- Common base for a petrol engine and a belt-driven pump, both with shafts pointing down.
- Datum: engine shaft; y runs toward the pump.
- Rubber mounts with M8 studs at x = -115 and 148, y = -78 and 400.
- Engine: four M8 on a 254 mm circle, at 45°. Its 45 mm pulley hub reaches up into the bed.
- Pump at y = 327, to move 25 mm toward the engine and 15 mm away. It stands on a slide clamped from below by M8 screws at ±30 in x and ±72 in y from the pump. Two M10 bolt heads, 106.4 mm apart in x, and a 36 mm hub travel with it.
- A jack screw, worked from below, pushes the slide. Its lug's engine-side face is at y = 205.
- Belts pull 1.1 kN, 31.5 mm below the bed's middle.
- An oil tank begins at y = 445.
- 60 a year.

Engine and pump must keep their distance under belt pull, so both stand on one flat plate: 6 mm S235, 313 x 533 mm, laser-cut. Every opening comes from the same cut, which keeps engine and pump in line without machining.

The plate reaches 25 mm past the mounts, and 30 mm at the pump's end, where the slide's slots come closest to the edge. It stops 15 mm short of the tank.

A 70 mm hole clears the engine's hub. The pump's opening is 130 x 80 mm: the hub's 36 mm plus 40 mm of travel and 4 mm of play, and wide enough for the bolt heads. Four slots, 9 mm wide with 40 mm between their end centres, let the clamping screws follow.

Before the lug, a 76 x 82 mm window gives a spanner access to the jack screw. The least steel is left beside the pump's opening: 1.1 kN x 31.5 mm = 35 N m over the remaining 183 mm gives 32 MPa, even without the slide's help.

The part in build123d (millimetres):

```python
"""Engine bed. The engine's shaft, the brief's datum, stands at ENGINE_AT, not at the origin; the underside lies on z = 0."""

import math
from functools import cache
from build123d import *

ENDS = (-1, 1)  # front, rear
SIDES = (-1, 1)  # near, far


def polar(radius, angle, about=(0, 0)):
    return about[0] + radius * math.cos(math.radians(angle)), about[1] + radius * math.sin(math.radians(angle))


def ring_of(count, circle, first=0, about=(0, 0)):
    return [polar(circle / 2, first + 360 * k / count, about) for k in range(count)]


CLEAR = {3: 3.4, 4: 4.5, 5: 5.5, 6: 6.6, 8: 9, 10: 11, 12: 13.5}
FRAME_L = 2000
SAE_A_SPAN = 106.4
MOUNT_X = (-165, 98)
MOUNT_Y = (-283, 195)
MOUNTS = [(x, y) for x in MOUNT_X for y in MOUNT_Y]
BED_T, BED_MARGIN = 6, 25
BELT_CENTRES = 327
ENGINE_AT = (-50, -205)
PUMP_AT = (ENGINE_AT[0], ENGINE_AT[1] + BELT_CENTRES)
ENGINE_CIRCLE = 254
ENGINE_HOLE_D = 70
ENGINE_BOLTS = ring_of(4, ENGINE_CIRCLE, 45)
PUMP_PULLEY = (120, 15.875, 36, 90)
SLIDE_TRAVEL = (-25, 15)
SLIDE_SCREWS = [(e * 30, s * 72) for e in ENDS for s in SIDES]
JACK_Y = -122
JACK_WINDOW = (76, 82)
DOWN = (Align.CENTER, Align.CENTER, Align.MAX)


def outline(corners, plane=Plane.XY):
    """A polygon; a third number at a corner is its radius."""
    if sum(a[0] * b[1] - a[1] * b[0] for a, b in zip(corners, [*corners[1:], corners[0]])) < 0:
        corners = corners[::-1]
    with BuildSketch() as shape:
        Polygon(*[c[:2] for c in corners], align=None)
        for x, y, *radius in corners:
            if radius:
                fillet(shape.vertices().sort_by_distance((x, y, 0))[0], radius[0])
    return plane * shape.sketch


def holes(d, places, plane=Plane.XY, depth=None):
    """Holes from the plane, against its normal: through all, or to a depth."""
    with Locations(*[plane.location * Pos(*p) for p in places]):
        Cylinder(d / 2, depth or 2 * FRAME_L, align=DOWN if depth else Align.CENTER, mode=Mode.SUBTRACT)


def opening(size, places, plane=Plane.XY, depth=None):
    """Windows of (length, width, corner radius) from the plane along its normal: through all, or to a depth."""
    with BuildSketch() as window:
        with Locations(*places):
            RectangleRounded(*size)
    extrude(plane * window.sketch, depth or FRAME_L, mode=Mode.SUBTRACT)


@cache
def make_engine_bed():
    x, y = [(low - BED_MARGIN, high + BED_MARGIN) for low, high in (MOUNT_X, MOUNT_Y)]
    run, slid = SLIDE_TRAVEL[1] - SLIDE_TRAVEL[0], (PUMP_AT[0], PUMP_AT[1] + sum(SLIDE_TRAVEL) / 2)
    with BuildPart() as bed:
        extrude(outline([(x[0], y[0], 20), (x[1], y[0], 20), (x[1], y[1] + 5, 20), (x[0], y[1] + 5, 20)]), BED_T)
        holes(CLEAR[8], MOUNTS + [(ENGINE_AT[0] + dx, ENGINE_AT[1] + dy) for dx, dy in ENGINE_BOLTS])
        holes(ENGINE_HOLE_D, [ENGINE_AT])
        with BuildSketch():
            with Locations(slid):
                RectangleRounded(SAE_A_SPAN + 24, run + PUMP_PULLEY[2] + 4, 10)  # for the pump's bolts and its pulley's hub
                with Locations(*SLIDE_SCREWS):
                    SlotCenterToCenter(run, CLEAR[8], rotation=90)
        extrude(amount=BED_T, mode=Mode.SUBTRACT)
        opening((*JACK_WINDOW, 6), [(PUMP_AT[0], PUMP_AT[1] + JACK_Y - JACK_WINDOW[1] / 2)])
    return bed.part


result = make_engine_bed()
```
